With both drawers open, a free-standing bedside cabinet nearly tips forward, and its rear panel serves as the counterweight: it should weigh at least 2.5 kg. It also keeps the cabinet square and takes the bracket of a wall strap. It fits between sides 464 mm apart and between a bottom and a top 467 mm apart, and it is slid in sideways during assembly. The drawer boxes end 25 mm ahead of the cabinet's rear face. The bracket is 5 mm thick and has two screw holes 34 mm apart, centred across the width, 435 mm above the bottom board. A child on an open drawer puts about 130 N on the strap, pulling straight back. Indoor use; 3,000 a year.

Weight is wanted here, so I use solid 18 mm MDF and not a thin panel in a groove. At 750 kg/m³ it weighs 0.464 x 0.467 x 0.018 x 750 = 2.9 kg, and 7 mm stays free behind the drawers.

The height is 466.6 mm, which gives 0.2 mm of play at top and bottom for sliding it in. The full 464 mm width meets both sides. Three 6 mm dowels in each end, spread over 384 mm, resist racking together with the glue.

The strap's two screws share 130 N, 65 N each. Their 2.5 mm pilots are 15.5 mm deep, enough for a 20 mm screw through the bracket, and they stop 2.5 mm short of the inner face. Otherwise the panel is a plain rectangle, cut, bored and painted.

The model, in CadQuery:

```python
"""Back, lying flat with its rear face up, y toward the cabinet's top and the origin at the middle of its inner face.

BODY_Z, TOP_Z, BACK_Z and STRAP_Z are heights above the floor; the bottom board's upper face is at 155.
"""

import cadquery as cq

WIDTH = 500
HEIGHT = 640
BODY_Z = 137  # underside of the cabinet
GLASS = 3
BOARD, BOTTOM_T = 15, 18  # the bottom is thicker, for its inserts
BACK_T, BACK_PLAY = 18, 0.2  # a back of full board, which balances the open drawers and takes the wall strap's screws
OPENING = WIDTH - 2 * (GLASS + BOARD)
TOP_Z = HEIGHT - GLASS - BOARD
BACK_H = TOP_Z - BODY_Z - BOTTOM_T
BACK_Z = TOP_Z - BACK_H / 2
DOWEL_D = 6
DOWEL_L = 30
DOWEL_IN_SIDE = 9
EDGE_BORE = (DOWEL_D, DOWEL_L - DOWEL_IN_SIDE + 1)
BACK_DOWEL_Y = (-192, 0, 192)
PILOT_D = 2.5
STRAP_Z = 590
BRACKET_PITCH = 34
BRACKET_PILOT = (PILOT_D, 15.5)
BRACKET_HOLES = [(s * BRACKET_PITCH / 2, 0) for s in (-1, 1)]
BACK_PILOTS = [(x, STRAP_Z - BACK_Z) for x, _ in BRACKET_HOLES]


def bore_ends(panel, thickness, ys, d, depth):
    """Blind holes along the middle of both ends of a panel."""
    for end in ("<X", ">X"):
        panel = (
            panel.faces(end)
            .workplane(origin=(0, 0, thickness / 2))
            .pushPoints([(y, 0) for y in ys])
            .hole(d, depth)
        )
    return panel


back = cq.Workplane("XY").box(
    OPENING, BACK_H - 2 * BACK_PLAY, BACK_T, centered=(True, True, False)
)
back = bore_ends(back, BACK_T, BACK_DOWEL_Y, *EDGE_BORE)
back = (
    back.faces(">Z")
    .workplane(origin=(0, 0, 0))
    .pushPoints(BACK_PILOTS)
    .hole(*BRACKET_PILOT)
)

result = back
```
